- Closes the underside of a spraying drone's motor pod, which houses a speed controller, and carries the spray rod's rubber mount.
- Datum: rotor axis, z = 0 at the pod's deck.
- Pod: open rim at z -24, 46.4 mm outer and 44.2 mm inner radius. Four bosses for M3 screws end there, 40.5 mm out, at 45 degrees to the arm. Under each screw's head goes a nylon sealing washer, 6 x 3.1 mm and 0.5 thick.
- A sponge ring, 43.9 to 46.3 mm in radius and 1.5 thick, should be squeezed to 1 mm.
- Leads loop down to z -23.
- The rubber mount has a 16.6 mm neck in the centre, to be squeezed into a 16 mm hole, with a groove for a 2 mm sheet, lower face at z -33.
- Folded for transport, the pod slides onto rails at z -30.2, which reach 12 mm in from its edge and then slope down. A hook 10 mm wide rises to z -27.5 at 44.3 mm radius and must find something to hold.
- Knocks of 50 N at the nozzle, 246 mm below the cover.
- Hose water, pesticide. 12,000 a year.

Sealing, carrying the rod and being caught by a hook all fall to one round lid. Glass-filled nylon is stiff enough round the rubber mount, and 12,000 a year pays for a mould.

- The flange is 3 mm thick and lands on the four bosses at z -24. The ledge under the sponge is 1 mm lower, so the bosses, not the screwdriver, set its squeeze. The screw holes lie inside the sponge, so the nylon washers must seal them.
- Four short arcs of lip, 2 mm high, centre the lid in the pod with 0.3 mm of room and leave the bosses free.
- The middle is a shallow dish with a 2 mm wall. It falls to z -33 at the mount, gives the leads room and stays above the sloping rails.
- Round the rim a bead hangs to z -30, its inner side at about 44.6 mm radius. The hook overlaps it by 2.5 mm. As the bead is a full ring, the lid fits in any of its four positions.

Whether rubber and dish survive the 50 N knock is to be tested.

The model, in CadQuery:

```python
"""Pod cover."""

import cadquery as cq

ARM_ANGLES = (-45, 45, 135, 225)
CLEAR = {3: 3.4, 4: 4.5, 5: 5.5}  # ISO 273 medium clearance holes
BEAD = 3
POD_R = 47
POD_DEEP = 24
COVER_SCREW_R, COVER_LOW, COVER_WALL, COVER_FLANGE = 40.5, -33, 2, 3
POD_SEAL_R = (43.9, 46.3)
POD_SEAL_FITTED = 1
MOUNT_NECK = 16


def turned(profile, arc=360):
    """A revolve of (radius, height) corners about the Z axis."""
    return cq.Workplane("XZ").polyline(profile).close().revolve(arc, (0, 0, 0), (0, 1, 0))


rim, seat, ledge = POD_R - 0.6, -POD_DEEP - COVER_FLANGE, -POD_DEEP - POD_SEAL_FITTED
cover = turned([
    (MOUNT_NECK / 2, COVER_LOW),
    (16, COVER_LOW),
    (35.3, seat - 1),
    (37, seat),
    (rim - 1.9, seat),
    (rim - 1.8, seat - BEAD),
    (rim - 0.6, seat - BEAD),
    (rim - 0.1, ledge),
    (POD_SEAL_R[0], ledge),
    (POD_SEAL_R[0], -POD_DEEP),
    (36.6, -POD_DEEP),
    (34.6, seat + 1),
    (15.7, COVER_LOW + COVER_WALL),
    (MOUNT_NECK / 2, COVER_LOW + COVER_WALL),
])

# locating lip
lip = turned([
    (POD_R - 4.7, -POD_DEEP),
    (POD_R - 3.1, -POD_DEEP),
    (POD_R - 3.4, 2 - POD_DEEP),
    (POD_R - 4.6, 2 - POD_DEEP),
], arc=60)
for a in (-30, 60, 150, 240):
    cover = cover.union(lip.rotate((0, 0, 0), (0, 0, 1), a))

screw_holes = (
    cq.Workplane("XY", origin=(0, 0, seat))
    .polarArray(COVER_SCREW_R, ARM_ANGLES[0], 360, len(ARM_ANGLES))
    .circle(CLEAR[3] / 2)
    .extrude(COVER_FLANGE)
)
cover = cover.cut(screw_holes)

result = cover
```
